Two servos, one for the knee and one for the ankle, form the left shin of a 1.3 kg walking robot. This part holds them together. Zero is the knee axis; x is forward, y up, in mm.

- Each case is 41 x 21 x 32 thick, with its shaft 10 from one end. The knee servo's long side points forward. The ankle shaft is at (20.5, -55), its servo's long side up.
- Outer faces carry a 6 mm boss on each shaft. Four 1.7 mm case screws enter there: knee (-7 and 28, ±7.5), ankle (13 and 28, -27 and -62).
- Inner faces carry a crown, 15 across and 3 high, with an 11 wide hump reaching 16.5 along the case. Screws also fit at (28, ±7.5) and (13 and 28, -27).
- Idlers leave 1.2 over the outer faces at their hubs, which are 9.4 across, and 2.4 under their arms, which sweep over the case screws' 0.6 high heads. Horns leave 1.8 over the inner faces.
- Yoke bases sweep 18 from each axis, and 17 just over the cases' faces: behind the knee from 20° to 150° off straight up (0 to 130° of bend), and below the ankle from 39° behind straight down to 81° ahead of it.
- Either servo stalls at 0.98 N m and must be replaceable alone.
- 2,000 a year.

Screwing both faces of both servos makes their cases part of the structure, so 1 mm of 5052-H32 is enough and fits under the idlers. Two plates, joined across the front by an 18 mm band, form a U. It is cut by laser and folded twice, the second time round a gooseneck punch.

A closed hole would trap the bosses and crowns. Each plate has open notches instead: the knee servo slides in from behind and the ankle servo from below, each without disturbing the other. The notches are 6.3 mm wide for the bosses and 15.6 for the crowns. The inner plate has 0.15 mm of play over the cases.

Behind the knee the outline is cut away to x 10.5, which lets the thigh's yoke fold to 130°. Between the servos, the weakest section runs through the ankle's upper screw holes, 20 mm wide. Even if one plate took all of the stall torque, it would see 980 / 42 = 23 MPa.

The part in CadQuery (millimetres):

```python
"""Left shin frame."""

import math

import cadquery as cq

SHIN_L = 55  # ankle below the knee, along the shin's front
SHEET, BEND_R, RELIEF, CORNER = 1, 1, 0.5, 1.5
CLEAR = 2.2
SERVO_L, SERVO_W, SERVO_H = 41, 21, 32
SERVO_NEAR = 10  # shaft from the end where the lead leaves
SERVO_FAR = SERVO_L - SERVO_NEAR
SERVO_MID = SERVO_L / 2 - SERVO_NEAR
FACE = SERVO_H / 2  # gear cover and bottom from the middle
CROWN_D = 15
GEAR_D = 11
GEAR_X = 11
CASE_CLEAR = 1.9
CASE_HOLES = [(SERVO_MID + x, y) for x in (-17.5, 17.5) for y in (-7.5, 7.5)]
FAR_HOLES = CASE_HOLES[2:]  # out of the horn's sweep: these take short screws from the gear side too
PIVOT_D = 6
SHIN_SET = SERVO_FAR - SERVO_W / 2  # ankle ahead of the knee, square to the shin's front
BAND_W, BAND_DROP, SHIN_PLAY = 18, 15.5, 0.15


def rounded(outline, *points, r=CORNER):
    """A polygon with round corners, drawn on a workplane; a third number on a point is its own radius."""
    corners = [cq.Vector(*p[:2]) for p in points]
    end = None
    for i, corner in enumerate(corners):
        radius = points[i][2] if len(points[i]) > 2 else r
        before = (corners[i - 1] - corner).normalized()
        after = (corners[(i + 1) % len(corners)] - corner).normalized()
        half = before.getAngle(after) / 2
        setback = radius / math.tan(half)
        start = corner + before * setback
        if end is None:
            outline = outline.moveTo(start.x, start.y)
        elif (start - end).Length > 1e-6:
            outline = outline.lineTo(start.x, start.y)
        end = corner + after * setback
        if radius:
            middle = corner + (before + after).normalized() * (radius / math.sin(half) - radius)
            outline = outline.threePointArc((middle.x, middle.y), (end.x, end.y))
    return outline.close()


EDGE = SERVO_W / 2 - RELIEF  # half the width of a plate under a servo


def shin_plate(z, knee, ankle, reach):
    """One side of the shin frame, with its upper face at z. The servos slide into two open notches of these half widths, which end so far past the axes."""
    front, back, foot = SERVO_FAR - RELIEF, SHIN_SET - EDGE, -SHIN_L - SERVO_NEAR
    top, bottom, near = BAND_W / 2 - BAND_DROP, -BAND_W / 2 - BAND_DROP, -SERVO_NEAR
    tip, root = 0.8, min(knee - 0.1, 5)
    return rounded(
        cq.Workplane("XY", origin=(0, 0, z)),
        (near, EDGE, tip), (near, knee, tip), (reach, knee, root), (reach, -knee, root), (near, -knee, tip), (near, -EDGE, tip),
        (-1, -EDGE, 4), (back, -28, 6), (back, foot, tip), (SHIN_SET - ankle, foot, tip), (SHIN_SET - ankle, reach - SHIN_L, root),
        (SHIN_SET + ankle, reach - SHIN_L, root), (SHIN_SET + ankle, foot, tip), (front, foot, tip),
        (front, bottom, RELIEF), (SERVO_FAR, bottom, 0), (SERVO_FAR, top, 0), (front, top, RELIEF), (front, EDGE),
    ).extrude(-SHEET)


def shin_holes(holes):
    """These holes of the knee's servo, and of the ankle's."""
    return holes + [(SHIN_SET - y, x - SHIN_L) for x, y in holes]


pivot, crown = PIVOT_D / 2 + 0.15, CROWN_D / 2 + 0.3
low, high = -FACE, FACE + SHIN_PLAY  # insides of the two plates
inner, outer = SERVO_FAR + BEND_R, SERVO_FAR + BEND_R + SHEET  # faces of the band

# both plates are screwed to both servos
bottom_plate = shin_plate(low, pivot, pivot, pivot).pushPoints(shin_holes(CASE_HOLES)).hole(CASE_CLEAR)
top_plate = (
    shin_plate(high + SHEET, crown, crown, GEAR_X + GEAR_D / 2 + 0.5)
    .pushPoints(shin_holes(FAR_HOLES))
    .hole(CLEAR)
)

# the band with its two bends
band = rounded(
    cq.Workplane("XZ", origin=(0, BAND_W / 2 - BAND_DROP, 0)),
    (SERVO_FAR, low - SHEET, 0), (outer, low - SHEET, BEND_R + SHEET),
    (outer, high + SHEET, BEND_R + SHEET), (SERVO_FAR, high + SHEET, 0),
    (SERVO_FAR, high, 0), (inner, high, BEND_R), (inner, low, BEND_R), (SERVO_FAR, low, 0),
).extrude(BAND_W)

result = bottom_plate.union(band).union(top_plate)
```
